There is room for only three motor speed controllers on the face of our electronics tray, and we have six. Please add a second storey for the other three, 300 a year.

Datum is the middle of the group, on the tray's face. Four brass pillars, 10 mm high with M3 threads, stand at 26 × 72 mm centres. The first three controllers lie underneath, under a strap 9 mm high. The upper three are each 32 × 18 × 7 mm, side by side at 21 mm pitch along the 72 mm direction. Their own strap has two ears, 4.5 mm thick, held by M3 × 8 screws 36 mm either side of the middle. Each controller gives off about 3 W, which has to reach the tray. It is dry inside, in a tube of 51 mm radius whose axis lies 2 mm behind the tray's face.

Nine watts must get out through the pillars, so the shelf is aluminium, which spreads the heat to all four. The pillars themselves cost about 10 K: 9 × 0.01 / (115 × 4 × 19 × 10⁻⁶).

It is a plain rectangle, 36 × 81 mm with 4 mm corners, laser-cut from 5052 sheet. The length is set by the outer holes, which keep 2.8 mm of metal to the edge. The width covers the 32 mm controllers. Its far corners lie about 44 mm from the tube's axis, clear of the bore.

The sheet is 4 mm thick. The strap's screws have 3.5 mm left below the ears, and they find it all in the shelf's own M3 threads without coming out over the controllers beneath. Those have 1 mm of air above their strap.

Four 3.4 mm holes take the pillar screws. No bends are needed.

CAD program (OpenSCAD, mm):

```openscad
// Controller shelf. z = 0 is its underside, 10 mm above the tray's face.

$fn = 96;

CLEAR_M3 = 3.4;  // clearance hole
TRAY_T = 4;
STRAP_HOLE_Z = 36;
SHELF = [36, 81];
SHELF_R = 4;
SHELF_HOLES = [26, 2 * STRAP_HOLE_Z];
QUARTERS = [[-1, -1], [1, -1], [-1, 1], [1, 1]];
STRAP_HOLES = [for (s = [1, -1]) [0, s * STRAP_HOLE_Z]];
eps = 0.01;

function grid(size, x = 0, y = 0) =
    [for (q = QUARTERS) [x + q[0] * size[0] / 2, y + q[1] * size[1] / 2]];

module hole(d) {
    translate([0, 0, -eps])
        cylinder(d = d, h = TRAY_T + 2 * eps);
}

difference() {
    linear_extrude(TRAY_T)
        offset(r = SHELF_R)
            square([SHELF[0] - 2 * SHELF_R, SHELF[1] - 2 * SHELF_R], center = true);
    for (p = grid(SHELF_HOLES))
        translate(p) hole(CLEAR_M3);
    for (p = STRAP_HOLES)
        translate(p) hole(3);  // M3
}
```
